Design the lid that shuts off the electrics in a serving robot's round base and carries a lift-out dish bin holding up to 10 kg. It rests on six M4 threads, at x -145, 32 and 176 mm and y ±103 mm from the robot's centre, x forward; the drum round it is 257.5 mm in inside radius, and two uprights rise in front with their rear faces at x 192. Slops must not run past it, with the bin in or out: a silicone edge trim for 3 mm sheet is given, standing out 6.5 mm and wanting 1 mm of squeeze. The bin's flat floor lies straight on it, and 120 are needed a year.

One sheet without openings is the surest lid, so it is laser cut from 3 mm 5052 aluminium, the thickness that the trim grips.

- The radius is 252 mm. That leaves 5.5 mm to the drum and squeezes the 6.5 mm trim by 1 mm.
- The front cannot follow the drum, since the uprights stand there. The edge is bent up instead, 0.5 mm behind them, and dams slops to 17 mm above the sheet. The lip is 335 mm wide, so the trim can run up its ends and seal there too.
- The screws are countersunk, so that the bin lies flat. A 9 mm sink is 2.25 mm deep and leaves 0.75 mm below it.
- If 100 N stood 100 mm outside a row of screws and only a 200 mm strip carried it, the stress would be 33 MPa.

The model, in build123d:

```python
"""Top deck. The shut lid of the electrics, whether the bin is in or not; its front edge is turned up, so that slops stay on it."""

from build123d import *

DRUM_R = 262.5
SKIN_GAP = 0.5
FACE_X = 189
LINER_WALL = 3
SHEET = 2  # aluminium
DECK_T = 3
TOP_DECK_R = 252
TOP_DECK_LIP = (335, 20)
WALL_Y = 90
WALL_SCREW_X = (-145, 32, 62, 145)
FLANGE_SCREW = 13
GUSSET_TOP_SCREW = 176
CLEAR = {3: 3.4, 4: 4.5, 5: 5.5, 6: 6.6}
SINK = 9
UPRIGHT_BACK = FACE_X + LINER_WALL
FLANGE_Y = WALL_Y + FLANGE_SCREW
SIDES = (-1, 1)  # right, left
UP = (0, 0, 1)
AHEAD = (1, 0, 0)


def both(points):
    """Each point on the right and on the left."""
    return [(x, side * y) for side in SIDES for x, y in points]


WALL_XY = both([(x, FLANGE_Y) for x in WALL_SCREW_X])
POST_XY, GUSSET_XY = ([p for p in WALL_XY if p[0] in xs] for xs in (WALL_SCREW_X[:2], WALL_SCREW_X[2:]))
TOP_DECK_XY = POST_XY + both([(GUSSET_TOP_SCREW, FLANGE_Y)])


def flange(middle, out, toward, length, reach, t=SHEET):
    """A square bend of radius t and its leg. middle: where the bend starts, on its outer side; reach: the leg's size outside."""
    with BuildPart() as leg:
        with BuildSketch(Plane(middle, x_dir=out, z_dir=Vector(out).cross(Vector(toward)))):
            with Locations((0, 2 * t)):
                Circle(2 * t)
                Circle(t, mode=Mode.SUBTRACT)
            Rectangle(2 * t, 2 * t, align=Align.MIN, mode=Mode.INTERSECT)
            with Locations((t, 2 * t)):
                Rectangle(t, reach - 2 * t, align=Align.MIN)
        extrude(amount=length / 2, both=True)
    return leg.part


bend = UPRIGHT_BACK - SKIN_GAP - 2 * DECK_T
with BuildPart() as deck:
    with BuildSketch():
        Circle(TOP_DECK_R)
        with Locations((bend, 0)):
            Rectangle(DRUM_R, 2 * DRUM_R, align=(Align.MIN, Align.CENTER), mode=Mode.SUBTRACT)
    extrude(amount=DECK_T)
    add(flange((bend, 0, 0), AHEAD, UP, *TOP_DECK_LIP, DECK_T))
    with Locations([(x, y, DECK_T) for x, y in TOP_DECK_XY]):
        CounterSinkHole(CLEAR[4] / 2, SINK / 2, counter_sink_angle=90)

result = deck.part
```
